In a robot's chassis, a deck sheet lies on top of 30 mm square steel tubes with 2 mm walls, and an equipment tub hangs under some of them. This part gives both an M6 fixing on one vertical axis through the tube, so that either can be removed while the other stays. Both sheets are 2.28 mm thick with 6.6 mm holes, and must lie flat on the tube. The M6 × 12 screws must not crush it when tightened. Jolts put about 100 N on each tub screw. Rain reaches the tubes, and 280 of these fixings are needed a year.

A through bolt would tie deck and tub together, and a nut inside a closed tube cannot be held. So the fixing is a plain steel sleeve that crosses the tube, is welded in, and carries a thread from each end.

It is 10 mm round bar in S235, which welds to the tube without trouble. An M6 thread leaves 2 mm of wall round it. The length is 30 mm, the tube's own height, so both ends dress flush and the sheets lie flat. The sleeve also props the two walls apart when the screws are tightened.

Each M6 × 12 screw passes 2.28 mm of sheet and enters 9.7 mm, more than one and a half diameters. Two of them leave 10.6 mm between their tips, so they never meet. Sawing, drilling and tapping are the only operations. Powder coat covers the welds, with the threads masked.

CAD program (FreeCAD, mm):

```python
"""Threaded sleeve. Takes a deck screw from above and a tub bolt from below."""

import FreeCAD as App
import Part
from FreeCAD import Vector

CHASSIS_TUBE = (30, 30, 2, 3)
SLEEVE = (10, 1.5)

length = CHASSIS_TUBE[0]

piece = Part.makeCylinder(SLEEVE[0] / 2, length, Vector(0, 0, -length))
piece = piece.cut(Part.makeCylinder(6 / 2, length, Vector(0, 0, -length)))  # tapped M6 from both ends

result = piece
Part.show(result)
```
